- Base plate of a two-finger servo claw.
- Datum: midway between the two gear centres; x toward the fingertips.
- Gears at (0, ±14.5). The one at +14.5 turns on an M3 pivot; the other sits on the servo's 20 mm horn, which dips 0.4 mm into the plate's level.
- Two link pivots, M3, at (20, ±5).
- Servo below, on four 6 mm round posts with M3 screws at x = ±5, y = 0.05 and -49.45. Its shaft must stay within 0.1 mm of its gear centre; the posts' fit in the servo uses half of that.
- Rear: clamped by two 20 mm wide feet, M3 at (-19.3, ±5), mounting face at x = -27.
- Fingers move in the plate's level. Their 5 mm radius heels swing at 30.5 mm about the gear centres, from 2.5 degrees inside straight ahead to 62 outside.
- Load: 300 g, 78 mm ahead of the datum.
- 20,000 a year.

The outline is what the fingers leave free. Their heels sweep no closer than 25.5 mm to the gear centres, so the front edge stops at x = 24.5 with its corners cut back. Wide open, the near heel comes to x = 9.3. The arm over the servo is therefore 17 mm wide, which leaves 0.8 mm and still covers the 6 mm posts.

The plate is blanked flat from 2.5 mm 5052-H32 in one die, so all pivots and gear centres keep their places. Across the datum about 18 mm of metal is left beside the openings: 2.94 x 78 / (18 x 2.5² / 6) is 12 MPa.

A 21 mm hole lets the horn dip in with 0.5 mm all round, and runs into a window along the arm. The two post holes nearest the shaft are 3.1 mm and bring the servo close to its place; the far two are 3.2 mm, so that they don't fight the first pair. The holes alone miss the 0.1 mm asked of the shaft: an M3 screw measures 2.87 to 2.98 mm, so it can sit 0.06 to 0.11 mm off centre in 3.1 mm, and with the posts' 0.05 mm that makes 0.11 to 0.16 mm. Assembly therefore uses a gauge ring, with at most 0.05 mm of play in the 21 mm hole and 0.05 mm on the servo's bare 5.9 mm shaft. It holds the shaft within 0.025 + 0.025 = 0.05 mm of the gear centre while the screws at both ends of the posts are tightened, and comes out before the horn goes on. Friction under the tight screws then keeps the shaft there.

The part in FreeCAD (millimetres):

```python
"""Palm. Carries both sectors and the links; the grip servo hangs under the windowed side arm."""

import math

import FreeCAD as App
import Part
from FreeCAD import Vector

CORNER_R = 3
HOLE_D = 3.2
SHAFT_OFFSET = 10.2  # shaft to the middle of the case
EAR_PITCH, EAR_GAUGE = 49.5, 10
PLATE = 2.5
PIVOT_D = 3.1  # close on M3, since play at a pivot shows five times at the jaw
SECTOR_Y = 14.5
LINK_X, LINK_Y = 20, 5
FOOT_X = -27  # mounting face
FOOT_W = 20
FOOT_HOLES = [(7.7, y) for y in (-5, 5)]
PALM_REAR, PALM_FRONT, PALM_NOSE = -25, 24.5, 8
PALM_NEAR, PALM_FAR, PALM_FAR_R = -24, 21, 8  # shoulders under the two sectors
PALM_CORNER_R = 2
ARM_W, ARM_END = 17, -54
WINDOW_W, WINDOW_END, WINDOW_R = 8, -46.5, 1.25
HORN_HOLE_D = 21  # the horn's disc dips into it; before that, it seats the gauge ring that centres the servo's shaft
PALM_PIVOTS = [(LINK_X, -LINK_Y), (LINK_X, LINK_Y), (0, SECTOR_Y)]
PALM_HOLES = [(13, 7), (-13, 3.5)]  # x, diameter
PALM_SLOT_Y, PALM_SLOT_L, PALM_SLOT_W = 6, 14, 4  # under the idler
SPACER_HOLES = [(x, y - SECTOR_Y - SHAFT_OFFSET) for y in (EAR_PITCH / 2, -EAR_PITCH / 2) for x in (-EAR_GAUGE / 2, EAR_GAUGE / 2)]
DATUM_HOLE_D = 3.1  # for the two spacers next to the servo's shaft


def plate(curves):
    """A plate bounded by curves, each starting where the last one ends."""
    wire = Part.Wire([c.toShape() for c in curves])
    return Part.Face(wire).extrude(Vector(0, 0, PLATE))


def outline(corners):
    """The curves of a polygon through corners (x, y, radius), anticlockwise."""
    points = [Vector(x, y, 0) for x, y, _ in corners]
    arcs = []
    for i, (x, y, radius) in enumerate(corners):
        p = points[i]
        back = (points[i - 1] - p).normalize()
        ahead = (points[(i + 1) % len(points)] - p).normalize()
        half = back.getAngle(ahead) / 2
        reach = radius / math.tan(half)
        middle = p + (back + ahead).normalize() * (radius / math.sin(half) - radius)
        arcs.append((p + back * reach, middle, p + ahead * reach))
    curves = []
    for i, arc in enumerate(arcs):
        curves.append(Part.Arc(*arc))
        curves.append(Part.LineSegment(arc[2], arcs[(i + 1) % len(arcs)][0]))
    return curves


arm, r = ARM_W / 2, PALM_CORNER_R
plan = outline([(PALM_REAR, -FOOT_W / 2, r), (-arm, PALM_NEAR, r), (-arm, ARM_END, CORNER_R), (arm, ARM_END, CORNER_R), (arm, PALM_NEAR, r), (PALM_FRONT, -PALM_NOSE, r),
                (PALM_FRONT, PALM_NOSE, r), (arm / 2, PALM_FAR, PALM_FAR_R), (-arm / 2, PALM_FAR, PALM_FAR_R), (PALM_REAR, FOOT_W / 2, r)])
screws = [*SPACER_HOLES[2:], *((FOOT_X + x, y) for x, y in FOOT_HOLES)]
holes = ([(x, y, PIVOT_D) for x, y in PALM_PIVOTS] + [(x, y, DATUM_HOLE_D) for x, y in SPACER_HOLES[:2]]
         + [(x, y, HOLE_D) for x, y in screws] + [(x, 0, d) for x, d in PALM_HOLES])

# window: the horn's hole runs into a straight slot, with rounded corners at the neck and at the end
horn, horn_r, side = Vector(0, -SECTOR_Y, 0), HORN_HOLE_D / 2, WINDOW_W / 2
neck_x = side + WINDOW_R
neck = horn + Vector(neck_x, -math.sqrt((horn_r + WINDOW_R) ** 2 - neck_x ** 2), 0)
on_horn = horn + (neck - horn) * (horn_r / (horn_r + WINDOW_R))
on_side = neck - Vector(WINDOW_R, 0, 0)
neck_middle = neck + ((on_horn - neck) + (on_side - neck)).normalize() * WINDOW_R
inset = WINDOW_R * (1 - math.sqrt(0.5))
right = [on_horn, neck_middle, on_side,
         Vector(side, WINDOW_END + WINDOW_R, 0), Vector(side - inset, WINDOW_END + inset, 0), Vector(side - WINDOW_R, WINDOW_END, 0)]
left = [Vector(-p.x, p.y, 0) for p in right]
window = [Part.Arc(right[0], horn + Vector(0, horn_r, 0), left[0]),
          Part.Arc(left[0], left[1], left[2]),
          Part.LineSegment(left[2], left[3]),
          Part.Arc(left[3], left[4], left[5]),
          Part.LineSegment(left[5], right[5]),
          Part.Arc(right[5], right[4], right[3]),
          Part.LineSegment(right[3], right[2]),
          Part.Arc(right[2], right[1], right[0])]

slot_x, slot_r = (PALM_SLOT_L - PALM_SLOT_W) / 2, PALM_SLOT_W / 2
low, high = PALM_SLOT_Y - slot_r, PALM_SLOT_Y + slot_r
slot = [Part.LineSegment(Vector(-slot_x, low, 0), Vector(slot_x, low, 0)),
        Part.Arc(Vector(slot_x, low, 0), Vector(PALM_SLOT_L / 2, PALM_SLOT_Y, 0), Vector(slot_x, high, 0)),
        Part.LineSegment(Vector(slot_x, high, 0), Vector(-slot_x, high, 0)),
        Part.Arc(Vector(-slot_x, high, 0), Vector(-PALM_SLOT_L / 2, PALM_SLOT_Y, 0), Vector(-slot_x, low, 0))]

palm = plate(plan)
for x, y, d in holes:
    palm = palm.cut(Part.makeCylinder(d / 2, PLATE, Vector(x, y, 0)))
palm = palm.cut(plate(window)).cut(plate(slot))

result = palm
Part.show(result)
```
